Please design the pan that closes the underside of a benchtop fluorescence spectrophotometer and stands it on its feet. The datum is the middle of the footprint at bench level: x right, y back, z up, in mm.

- Bed plate above: 347 x 307, underside at z 34, M3 threads at (±167.5, ±147.5).
- Four rubber feet: 24 across, 12 high, M4 screws from below, at (±133, ±107).
- Trim block under the floor: M4 screws from below at (-99, -122) and (-39, -122).
- Drain hose, 11 across, passing down at (-69.5, -98.5).
- Cover screws with 8 mm heads, driven up to the bed at (±149, ±124).
- Detector shield, 50 square, at (70.2, 25.4), reaching down to z 25.

The instrument weighs 7 kg and a hand may add 40 N. On an uneven bench two feet carry it all, (69 + 40) / 2 = 55 N each. Stay inside the cover's rim, 360 x 320. Volume is 1,000 a year.

A shallow tray with a flat rim does the whole job: the rim meets the bed and the floor takes the feet. I draw it in one stroke from a laser-cut blank of 1.2 mm DC01 steel, then trim it and pierce the holes, so that drawing cannot stretch them.

The floor is 322 x 282 mm and lies 12 mm above the bench, on the feet. The rim's top is 22 mm higher, against the bed. Walls leaning 15 degrees, 14 mm corners at the floor and a 5 mm outer bottom radius let the sheet flow without tearing.

Along the sides the flat of the rim is only about 4.6 mm wide, less than the 5.6 mm head of an M3 screw. The rounded corners leave more, so the four screws to the bed sit there.

An M4 thread in 1.2 mm sheet has 1.2 / 0.7 = 1.7 turns, too few for feet. Their holes, and the trim block's, are 5.4 mm, for clinch nuts. Holes of 10 mm pass the cover screws' heads, and 11.5 mm passes the hose.

CAD program (OpenSCAD, mm):

```openscad
// Pan.

$fn = 96;

WIDTH = 360;
DEPTH = 320;
LID_X = -69.5;
MOUTH_Y = -98.5;
PAN = [322, 282];
PAN_Z = 12;
PAN_T = 1.2;
PAN_R = 14;
PAN_DRAFT = 15;
BED = [347, 307];
BED_Z = 34;
BED_T = 3;
FLOOR = BED_Z + BED_T;
FEET = [for (x = [-133, 133], y = [-107, 107]) [x, y]];
BLOCK_X = -69;
BLOCK_SCREWS = [for (x = [-30, 30]) [BLOCK_X + x, -122]];
PAN_SCREWS = [for (x = [-167.5, 167.5], y = [-147.5, 147.5]) [x, y]];
PILLARS = [for (y = [-124, 124], x = [-149, 149]) [x, y]];
DRAIN = [LID_X, MOUTH_Y];
HOSE = 11;
eps = 0.1;

// Points along an arc, both ends included; touch is the
// highest point of its circle (side = 1) or the lowest (side = -1).
function arc(touch, side, r, from, to, steps = 10) =
    [for (i = [0 : steps])
        let (a = from + (to - from) * i / steps)
        touch + r * [cos(a), sin(a) - side]];

// A solid with a rounded rectangle at every height; the profile lists
// [corner radius, z] from the bottom up, about corner centres at +-half.
module rounded_loft(half, profile) {
    steps = $fn / 4;
    n = 4 * (steps + 1);
    corners = [[1, 1], [-1, 1], [-1, -1], [1, -1]];
    points = [for (p = profile, q = [0 : 3], i = [0 : steps])
        let (a = 90 * (q + i / steps))
        [corners[q][0] * half[0] + p[0] * cos(a),
         corners[q][1] * half[1] + p[0] * sin(a),
         p[1]]];
    last = len(profile) - 1;
    faces = concat(
        [[for (k = [0 : n - 1]) k]],
        [[for (k = [n - 1 : -1 : 0]) last * n + k]],
        [for (i = [0 : last - 1], k = [0 : n - 1])
            let (next = (k + 1) % n)
            [i * n + k, (i + 1) * n + k, (i + 1) * n + next]],
        [for (i = [0 : last - 1], k = [0 : n - 1])
            let (next = (k + 1) % n)
            [i * n + k, (i + 1) * n + next, i * n + next]]
    );
    polyhedron(points = points, faces = faces, convexity = 4);
}

// The pan filled solid, under a wide slab; inset by its thickness, the room inside.
module pan_body(inset) {
    bend = tan(45 - PAN_DRAFT / 2);
    under = BED_Z - PAN_T + inset;
    bottom = PAN_Z + inset;
    r_bottom = PAN_R - inset * bend;
    r_top = r_bottom + (under - bottom) * tan(PAN_DRAFT);
    foot = 5 - inset;  // fillet round the floor
    lip = 3 + inset;   // fillet under the slab

    rounded_loft(PAN / 2 - [PAN_R, PAN_R], concat(
        arc([r_bottom - foot * bend, bottom], -1, foot, -90, -PAN_DRAFT),
        arc([r_top + lip * bend, under], 1, lip, 180 - PAN_DRAFT, 90),
        [[r_top + lip * bend, under + eps]]
    ));
    translate([-(WIDTH + 80) / 2, -(DEPTH + 80) / 2, under])
        cube([WIDTH + 80, DEPTH + 80, 20]);
}

// [place, diameter]
PAN_HOLES = concat(
    [for (p = concat(FEET, BLOCK_SCREWS)) [p, 5.4]],
    [for (p = PAN_SCREWS) [p, 3.8]],
    [for (p = PILLARS) [p, 10]],
    [[DRAIN, HOSE + 0.5]]
);

module pan() {
    difference() {
        intersection() {
            linear_extrude(FLOOR)
                difference() {
                    offset(r = 6)
                        square(BED - [12, 12], center = true);
                    for (hole = PAN_HOLES)
                        translate(hole[0])
                            circle(d = hole[1]);
                }
            pan_body(0);
        }
        pan_body(PAN_T);
    }
}

pan();
```
